At the top of a lift cart's cabinet, a 3 mm control panel needs a support whose upper face lies 1297 mm above the floor. The support also has to tie together the two 12 mm side plates, which stand 476 mm apart and carry the push handles, and hold the top edge of a 3 mm rear panel. Measured from that panel's outer face, the mast plate begins at 265 mm. Switches, gauge and fuses hang down through the panel within 205 mm of the middle and between 53 and 240 mm from the rear, where the gauge's nut, 60 mm across flats and centred at 205 mm, may stop with a corner toward the mast; they weigh under 1 kg together and must be wired and removed from above. The side plates can be reached from outside until the handle brackets go on; these lie flat over the rear 93 mm at this height, so screw heads there must be flush. Forty are needed a year.

An open rectangle does all three jobs. It is laser-cut from 12 mm aluminium 6061-T6 plate, then drilled and tapped in a jig, and fills the space between side plates, rear panel and mast: 476 by 262 mm.

The window is 416 by 202 mm, from 40 to 242 mm, and lets the whole console lift out with its devices and leads. That leaves rims of 30 mm at the sides, 37 mm at the rear and 23 mm at the mast.

The gauge's nut sets the edge at the mast. It is 69.3 mm across its corners, and a corner that stops toward the mast reaches 239.6 mm. A window that ended at 237 mm would catch it by 2.6 mm, and the console would neither drop in nor lift out. At 242 mm the corner passes with 2.4 mm to spare, and the rim keeps 6 mm of metal beside the console's threads.

The thickness comes from the edges. Three M6 screws enter each end from outside, and 12 mm leaves 3 mm of metal above and below their threads. Five M4 threads in the rear edge take the panel. Six more run through from the top face for the console, and need no nuts underneath.

The model, in build123d:

```python
"""Console frame.

x runs from the middle, y from the rear panel's outer face toward the mast, and z from the frame's underside, 1285 mm above the floor.
"""

import math
from typing import NamedTuple
from build123d import *

DECK_T = 25
DECK_TOP = 260
DECK_Z = DECK_TOP - DECK_T
MAST_HALF = 238
MAST_Y = 265
SIDE_T = 12
SIDE_OUT = MAST_HALF + SIDE_T
CONSOLE_Z = 1300
PANEL_T = 3
SHELF_T = 12
FRAME_Z, UPPER_SHELF_Z, LOWER_SHELF_Z = CONSOLE_Z - PANEL_T - SHELF_T, 934, 666
FRAME_WINDOW = (208, 40, 242)  # passes the gauge's nut with a corner toward the mast
PANEL_XS = (-204, -102, 0, 102, 204)
PITCH = {3: 0.5, 4: 0.7, 5: 0.8, 6: 1, 8: 1.25, 10: 1.5, 12: 1.75}
CLEARANCE = {3: 3.4, 4: 4.5, 5: 5.5, 6: 6.6, 8: 9, 10: 11, 12: 13.5}
COUNTERBORE = {6: 11, 8: 15, 10: 18}
SUNK = "ISO10642"
BUTTON = "ISO7380"
SUNK_SEAT = 2.26
UP = (0, 0, 1)
RIGHT = (1, 0, 0)
FRONT = (0, 1, 0)
REAR = (0, -1, 0)
HANDS = (1, -1)  # right, left
HIGH = (Align.CENTER, Align.CENTER, Align.MAX)


def facing(point, way):
    """A place at the point whose z axis looks that way."""
    return Plane(point, x_dir=FRONT if way[0] else RIGHT, z_dir=way).location


CONSOLE, CONSOLE_FRAME, UPPER_SHELF, LOWER_SHELF = (Pos(0, 0, z) for z in (CONSOLE_Z - PANEL_T, FRAME_Z, UPPER_SHELF_Z, LOWER_SHELF_Z))


class Screws(NamedTuple):
    """Screws of one job. A seat lies on the outer face with z looking out; grip is the way from there to the tapped piece.

    All but those of panels, door and console go in with threadlocker.
    """
    kind: str
    d: int
    length: int
    grip: float
    seats: list
    sunk: float = 0


def seats(points, way, on=(Location(),)):
    return [place * facing(point, way) for place in on for point in points]


def both_sides(x, points, on=(Location(),)):
    """Seats on the right and on the left face, x from the middle, at the points (y, z)."""
    return [place * facing((hand * x, y, z), (hand, 0, 0)) for place in on for hand in HANDS for y, z in points]


SHELF_SCREWS = Screws(SUNK, 6, 25, SIDE_T, both_sides(SIDE_OUT, [(y, z + SHELF_T / 2) for z, ys in ((FRAME_Z, (14, 124, 237)), (UPPER_SHELF_Z, (14, 52, 237)), (LOWER_SHELF_Z, (14, 124, 237))) for y in ys]))
CONSOLE_SCREWS = Screws(SUNK, 4, 10, PANEL_T, seats([(x, y, CONSOLE_Z) for x in (-222, 0, 222) for y in (28, 250)], UP))
PANEL_SCREWS = Screws(BUTTON, 4, 10, PANEL_T, seats([(x, 0, z) for z in (DECK_Z + 13, UPPER_SHELF_Z + SHELF_T / 2, FRAME_Z + SHELF_T / 2) for x in PANEL_XS], REAR))


def outline(*corners):
    """A face through corners (u, v) or (u, v, radius)."""
    with BuildSketch(mode=Mode.PRIVATE) as sketch:
        Polygon(*[corner[:2] for corner in corners], align=None)
        for u, v, radius in [corner for corner in corners if len(corner) == 3]:
            fillet(sketch.vertices().sort_by_distance((u, v, 0))[0], radius)
    return sketch.sketch


def mirrored(*corners):
    """The corners of a symmetric outline, from those of its right half."""
    return [*corners, *[(-corner[0], *corner[1:]) for corner in reversed(corners)]]


def local(home, places):
    """Places of the product as the piece at home sees them."""
    return [home.inverse() * place for place in places]


def drill(places, d, depth, lead_in=0):
    with Locations(*places):
        Cylinder(d / 2, depth, align=HIGH, mode=Mode.SUBTRACT)
        if lead_in:
            Cone(d / 2, d / 2 + lead_in, lead_in, align=HIGH, mode=Mode.SUBTRACT)


def tap(places, d, depth, pitch=None):
    """A thread at its major diameter, with the tap drill two pitches deeper."""
    pitch = pitch or PITCH[d]
    drill(places, d, depth)
    drill(places, round(d - pitch + 0.01, 1), depth + 2 * pitch)


def countersink(places, d):
    with Locations(*places):
        Cone(d / 2, SUNK_SEAT * d / 2, (SUNK_SEAT - 1) * d / 2, align=HIGH, mode=Mode.SUBTRACT)


def clearance_holes(home, *jobs):
    """Through holes for these screws, countersunk or counterbored for their heads."""
    for job in jobs:
        places = local(home, job.seats)
        drill(places, CLEARANCE[job.d], job.grip)
        if job.kind == SUNK:
            countersink(places, job.d)
        if job.sunk:
            drill(places, COUNTERBORE[job.d], job.sunk)


def tapped_holes(home, *jobs, through=0):
    """Threads for these screws: 1.5 pitches and more past their tips, or through a wall of that thickness."""
    for job in jobs:
        reach = job.length + job.sunk - job.grip
        tap(local(home, [seat * Pos(0, 0, -job.grip) for seat in job.seats]), job.d, through or math.ceil(reach + 1.6 * PITCH[job.d]))


def shelf_outline(gap=0):
    return outline(*mirrored((MAST_HALF - gap, PANEL_T), (MAST_HALF - gap, MAST_Y)))


def open_frame(home, tapped, *passing):
    half, rear, front = FRAME_WINDOW
    with BuildPart(mode=Mode.PRIVATE) as frame:
        extrude(shelf_outline(), SHELF_T, dir=UP)
        extrude(outline(*mirrored((half, rear, 8), (half, front, 8))), SHELF_T, dir=UP, mode=Mode.SUBTRACT)
        tapped_holes(home, SHELF_SCREWS, PANEL_SCREWS)
        tapped_holes(home, tapped, through=SHELF_T)
        clearance_holes(home, *passing)
    return frame.part


result = open_frame(CONSOLE_FRAME, CONSOLE_SCREWS)
```
